Housing for a thermal camera that tilts beside a robot's head. Datum: its centre, on the tilt axis; x outboard, y up, z forward.

- Camera 40 × 51 × 58 mm; two M3 threads in its underside at z ±14. Its lens reaches z 42.
- Front and rear caps, 72 × 80 mm, hollow 8 mm deep, on 1 mm gaskets; M3 screws at x ±31, y ±36.
- Tilt hub inside the inboard wall: 18 mm spigot on the axis; three M3 threads on a 31 mm circle, at z -15.5, y 0 and z 7.75, y ±13.4; a 4 mm pin at y -14.3, z -8.25. Screw heads must lie flush outside.
- Sunshade on spacers: M3 at z ±24, on top at x -22 and outboard at y 30.
- Load: 7.5 N m about the axis. IP54. 200 a year.

The section is the same from front to back, so I extrude it in 6063-T6, saw it to 71 mm and drill it. A die costs little, and milling a deep box from solid would cost more on every piece.

Outside it matches the caps at 72 × 80 mm. The length follows the lens: at z 42 it needs the front cap's 8 mm hollow, and the tube's end at 35.5 leaves it about 2 mm.

Walls are 3 mm. A countersunk M3 head takes 1.7 of that and keeps 1.3 under it, and the sunshade's M3 threads get six turns. Solid lands in the four corners hold the caps' screws.

The inboard wall has an 18.1 mm reamed bore that centres on the hub. The three screws share 7.5 N m at 15.5 mm radius, about 161 N each.

The model, in CadQuery:

```python
"""Left pod."""

import math
import cadquery as cq

PITCH = {2: 0.4, 2.5: 0.45, 3: 0.5, 4: 0.7, 5: 0.8, 6: 1, 8: 1.25, 12: 1.75, 16: 2}  # ISO 261 coarse
CLEAR = {2: 2.4, 2.5: 2.9, 3: 3.4, 4: 4.5, 5: 5.5, 6: 6.6, 8: 9}  # ISO 273 medium
SUNK = 2.24  # ISO 10642 head, in thread diameters


def tan(angle):
    return math.tan(math.radians(angle))


def polar(r, angle):
    return r * math.cos(math.radians(angle)), r * math.sin(math.radians(angle))


def circle_of(d, count, start=0):
    return [polar(d / 2, start + k * 360 / count) for k in range(count)]


TILT_SEAL = (18, 24, 4)
POD = (72, 80, 71)
POD_WALL = 3
POD_R = 3
POD_SCREWS = [(x, y) for x in (-31, 31) for y in (-36, 36)]
TILT_RANGE = (-30, 90)
TILT_PIN = (4, 16)
TILT_PIN_R = 16.5
POD_HUB_SCREWS = circle_of(31, 3)
CAMERA_SCREWS = (-14, 14)
HOOD_SCREWS, HOOD_SCREW_Y, HOOD_SCREW_X = (-24, 24), 30, -22
TILT_PIN_AT = polar(TILT_PIN_R, 90 - sum(TILT_RANGE) / 2)  # behind and below the tilt axis; each hub has a seat for either side


def blind_taps(d, depth):
    """A blind thread is drilled three pitches deeper and ends in the drill's point."""
    r = d / 2
    core, deep = r - PITCH[d] / 2, depth + 3 * PITCH[d]
    tap = (
        cq.Workplane("XZ")
        .polyline([(0, 0), (r, 0), (r, depth), (core, depth), (core, deep), (0, deep + core * tan(31))])
        .close()
        .revolve(360, (0, 0, 0), (0, 1, 0))
        .val()
    )
    return (
        cq.Workplane("XY", origin=(0, 0, -POD[2] / 2))
        .pushPoints(POD_SCREWS)
        .eachpoint(lambda loc: tap.moved(loc))
    )


def pod_room(corner=0.8):
    width, height, length = POD
    a, b = width / 2 - POD_WALL, height / 2 - POD_WALL
    c, d = POD_SCREWS[-1][0] - 4, POD_SCREWS[-1][1] - 3.5
    return (
        cq.Workplane("XY")
        .box(2 * a, 2 * d, length)
        .union(cq.Workplane("XY").box(2 * c, 2 * b, length))
        .edges("|Z")
        .filter(lambda e: abs(e.Center().x) > a - 0.1 or abs(e.Center().y) > b - 0.1)
        .fillet(corner)
        .edges("|Z")
        .filter(lambda e: abs(e.Center().x) < c + 0.1 and abs(e.Center().y) < d + 0.1)
        .fillet(3)
    )


width, height, length = POD
outer_wall = cq.Workplane("ZY", origin=(-width / 2, 0, 0))
inner_wall = cq.Workplane("YZ", origin=(width / 2, 0, 0))
hood_wall = cq.Workplane("ZX", origin=(0, height / 2, 0))
camera_wall = cq.Workplane("XZ", origin=(0, -height / 2, 0))

pod = cq.Workplane("XY").box(*POD).edges("|Z").fillet(POD_R).cut(pod_room())

taps = blind_taps(3, 9)
pod = pod.cut(taps).cut(taps.mirror("XY"))

pod = (
    pod.copyWorkplane(outer_wall)
    .pushPoints([(-u, v) for u, v in POD_HUB_SCREWS])
    .cskHole(CLEAR[3], 3 * SUNK, 90, depth=POD_WALL)
    .pushPoints([(0, 0)])
    .hole(TILT_SEAL[0] + 0.1, POD_WALL)
    .pushPoints([(-TILT_PIN_AT[0], -TILT_PIN_AT[1])])
    .hole(TILT_PIN[0] + 0.1, POD_WALL)
)
pod = (
    pod.copyWorkplane(hood_wall)
    .pushPoints([(z, HOOD_SCREW_X) for z in HOOD_SCREWS])
    .hole(3, POD_WALL)
)
pod = (
    pod.copyWorkplane(inner_wall)
    .pushPoints([(HOOD_SCREW_Y, z) for z in HOOD_SCREWS])
    .hole(3, POD_WALL)
)
pod = (
    pod.copyWorkplane(camera_wall)
    .pushPoints([(0, z) for z in CAMERA_SCREWS])
    .cskHole(CLEAR[3], 3 * SUNK, 90, depth=POD_WALL)
)

result = pod
```
